One shaft turns the three contact carriers of a 1,000 A switch together, 30 degrees each way, 300 a year. From the middle carrier, the carriers sit at 0 and ±100 on hexagonal bores 27.06 across flats, two flanged bushes of 25 bore have their inner faces at ±150, a driving fork 12 thick starts at 162 on one side, and a cam and a flag, 23 thick together, start at 162 on the other, all three on squares of 20 with corners rounded to 25 and each end held by an M12 nut. The contacts touch 98 from the axis and may lose little of their 3 mm wipe to play; the fork brings 80 N m in service and 680 N m at a fault's peak.

The fault settles the material. On the 20 mm square, 680 N m give 680,000 / (0.208 x 20³) = 409 MPa in shear, so I use quenched and tempered 42CrMo4. Little reserve is left there, and the short-circuit test must confirm it.

Between the bushes the shaft is a hexagon of 27, which drives all three carriers without keys. Bar as drawn varies too much, so the hexagon is milled to size. The 0.06 of room then lets a carrier turn by about 0.03 / 7.8 rad, or 0.4 at the contacts, each way.

The hexagon is 299.2 long, which leaves 0.4 to each bush flange. The ends are turned to journals of 24.96, then milled to squares, and threaded M12 behind a relief groove. Each square ends just inside its parts' outer face, so the nut clamps them and not the shaft. Zinc covers all but the masked fits.

The model, in build123d:

```python
"""Shaft."""

from build123d import *

RELIEF_DEPTH, RELIEF_L = 1.2, 3  # behind turned threads
POLE_PITCH = 100
BARRIER_T = 3
STACK = 1.5 * POLE_PITCH + BARRIER_T / 2  # from the middle pole to each frame plate
STACK_PLAY = 0.8  # twice the scatter of six shells and four barriers together
SHAFT_AF, JOURNAL_D, JOURNAL_PLAY, SHAFT_FLATS, SHAFT_THREAD, SHAFT_THREAD_L = 27, 25, 0.04, 20, 12, 16
BUSH_FLANGE_T = 1.5
SEAT_Z = STACK + 10.5  # where the flats begin
FORK_T = 12
CAM_T = 20
FLAG_T = 3
SHAFT_SHOULDER, SHAFT_NECKS = STACK - BUSH_FLANGE_T - STACK_PLAY / 2, {1: SEAT_Z + FORK_T - 0.5, -1: SEAT_Z + CAM_T + FLAG_T - 0.3}  # drive end, cam end


def outline(*points):
    """A polygon; a third number at a corner is its radius."""
    with BuildSketch() as shape:
        Polygon(*[p[:2] for p in points], align=None)
        for x, y, *radius in points:
            if radius:
                fillet(shape.vertices().sort_by_distance((x, y))[0], radius[0])
    return shape.sketch


def turned(*profile):
    """A round piece from its half section, as (radius, z)."""
    with BuildPart() as piece:
        with BuildSketch(Plane.XZ):
            add(outline(*profile))
        revolve(axis=Axis.Z)
    return piece.part


def shaft_blank():
    journal, thread = (JOURNAL_D - JOURNAL_PLAY) / 2, SHAFT_THREAD / 2
    with BuildPart() as shaft:
        with BuildSketch():
            RegularPolygon(SHAFT_AF / 2, 6, major_radius=False)
        extrude(amount=SHAFT_SHOULDER, both=True)
        for side, neck in SHAFT_NECKS.items():
            end, root = neck + SHAFT_THREAD_L, thread - RELIEF_DEPTH
            profile = [(0, SHAFT_SHOULDER), (journal, SHAFT_SHOULDER), (journal, neck - 0.5), (journal - 0.5, neck), (root, neck), (root, neck + RELIEF_L), (thread, neck + RELIEF_L),
                       (thread, end - 1), (thread - 1, end), (0, end)]
            add(turned(*[(r, side * z) for r, z in profile]))
    return shaft.part


with BuildPart() as shaft:
    add(shaft_blank())
    for side, neck in SHAFT_NECKS.items():
        with Locations((0, 0, side * (SEAT_Z + neck) / 2)), PolarLocations((SHAFT_FLATS - JOURNAL_PLAY + 4) / 2, 4):
            Box(4, JOURNAL_D, neck - SEAT_Z, mode=Mode.SUBTRACT)

result = shaft.part
```
